Seven of these discs carry a wet clutch's torque to its shaft, 28,000 a year in all. Each slides on a spline with 23 teeth, module 2 and 20 degrees, 50 mm over the tips and 41 mm at the root, whose teeth are cut 0.1 mm thinner than nominal. Friction linings from 61 to 90 mm across are bonded to both faces, and wave springs, 51 to 59 mm across, push on the bare face inside them. A drum with a 92 mm bore turns round the discs. One disc passes up to 70 N m, and it must slide freely by a few millimetres, in oil, as the clutch opens and closes.

At 28,000 a year a flat blank punched in one stroke is the obvious route, spline and rim together, so the disc has no feature that needs a second operation. I choose C45 strip, 1.5 mm thick.

The spline decides whether that is enough. At a pitch radius of 23 mm, 70 N m is 3 kN. The teeth overlap the shaft's by 3.6 mm, so 23 x 1.5 x 3.6 = 124 mm² carries it at 25 MPa.

To slide freely, the hole clears the shaft's tips by 0.25 mm and has 0.3 mm of play across the flanks. Its own teeth end at 42.8 mm, 0.9 mm short of the shaft's root. Outside the spline the face is unbroken from 50.5 mm, so the springs have a flat seat. The 90 mm rim matches the linings and leaves 1 mm to the drum.

The part in CadQuery (millimetres):

```python
"""Disc core."""

import cadquery as cq
from math import acos, cos, hypot, pi, radians, sin, tan

SPLINE_MODULE = 2
SPLINE_TEETH = 23
CORE = 1.5
DISC_D = 90


def polar(r, angle):
    return r * cos(angle), r * sin(angle)


def flanks(module, count, root, tip, thin, pressure=20):
    """The involute flanks of all teeth in turn, each a list of points; the first tooth lies on +x."""
    pitch = module * count / 2
    angle = radians(pressure)
    base, involute = pitch * cos(angle), lambda a: tan(a) - a
    half = lambda r: pi / 2 / count - thin / 2 / pitch + involute(angle) - involute(acos(min(base / r, 1)))
    radii = [root + (tip - root) * k / 9 for k in range(10)]
    return [[polar(r, 2 * pi * n / count - side * half(r)) for r in radii[::side]] for n in range(count) for side in (1, -1)]


def toothed(sides):
    outline = cq.Workplane("XY").moveTo(*sides[0][0])
    for side, following in zip(sides, sides[1:] + sides[:1]):
        start, end = side[-1], following[0]
        x, y = start[0] + end[0], start[1] + end[1]
        scale = hypot(*start) / hypot(x, y)
        outline = outline.spline(side[1:], includeCurrent=True).threePointArc((x * scale, y * scale), end)
    return outline.close()


def tip_d(count, module):
    return module * (count + 2)


SPLINE_D = tip_d(SPLINE_TEETH, module=SPLINE_MODULE)
DISC_SPLINE = flanks(SPLINE_MODULE, SPLINE_TEETH, SPLINE_D / 2 - 1.8 * SPLINE_MODULE, SPLINE_D / 2 + 0.25, -0.2)

result = (
    cq.Workplane("XY")
    .circle(DISC_D / 2)
    .extrude(CORE)
    .cut(toothed(DISC_SPLINE).extrude(CORE))
)
```
